A drive housing has an opening through which a worn belt is changed. Please design what shuts it. It keeps fingers and loose screws away from the pulley (IP20), carries no belt load, and comes off perhaps once in some years.

The opening is 50 mm wide and 56 mm high, in a flat face 129 mm wide. Measured from the middle of its lower edge, four M4 threads, 8 mm deep, lie 32 mm to either side at heights of 8.5 and 54.5 mm. A ledge stands out from the face at the height of the lower edge, so nothing may reach below it. Above, the face is free up to 81 mm. Someone may lean on it with 50 N. Indoor use, 400 a year.

A flat sheet is enough, since the face is flat and the threads are already there. It is laser cut from 2 mm 5052-H32, tumbled to take off the burr, and anodised. No tool has to be paid for.

At 76 x 62 mm it laps the opening by 13 mm at each side and 6.5 mm at the top. Its lower edge stops 0.5 mm above the ledge, so it drops into place without jamming.

With 50 N at the middle between screws 64 mm apart, the bending moment is 50 × 64 ÷ 4 = 800 N·mm. On a section modulus of 62 × 2² ÷ 6 = 41 mm³ that is about 20 MPa, far below yield.

The four 4.5 mm holes give M4 screws 0.5 mm of play, and the corners are rounded to 3 mm for the hand.

The model, in CadQuery:

```python
"""Belt cover.

The origin is the middle of the face that lies on the housing, 31.5 mm above the middle of the opening's lower edge.
X runs across the opening, Y along its height, Z out of the housing.
"""

import cadquery as cq

CLEAR = {3: 3.4, 4: 4.5, 5: 5.5, 6: 6.6, 10: 11.0}
COVER_W = 76.0
COVER_H = 62.0
COVER_T = 2.0
COVER_R = 3.0
COVER_HOLES = [(a * 32.0, b * 23.0) for a in (-1, 1) for b in (-1, 1)]

result = (
    cq.Workplane("XY")
    .rect(COVER_W, COVER_H)
    .extrude(COVER_T)
    .edges("|Z")
    .fillet(COVER_R)
    .cut(cq.Workplane("XY").pushPoints(COVER_HOLES).circle(CLEAR[4] / 2).extrude(COVER_T))
)
```
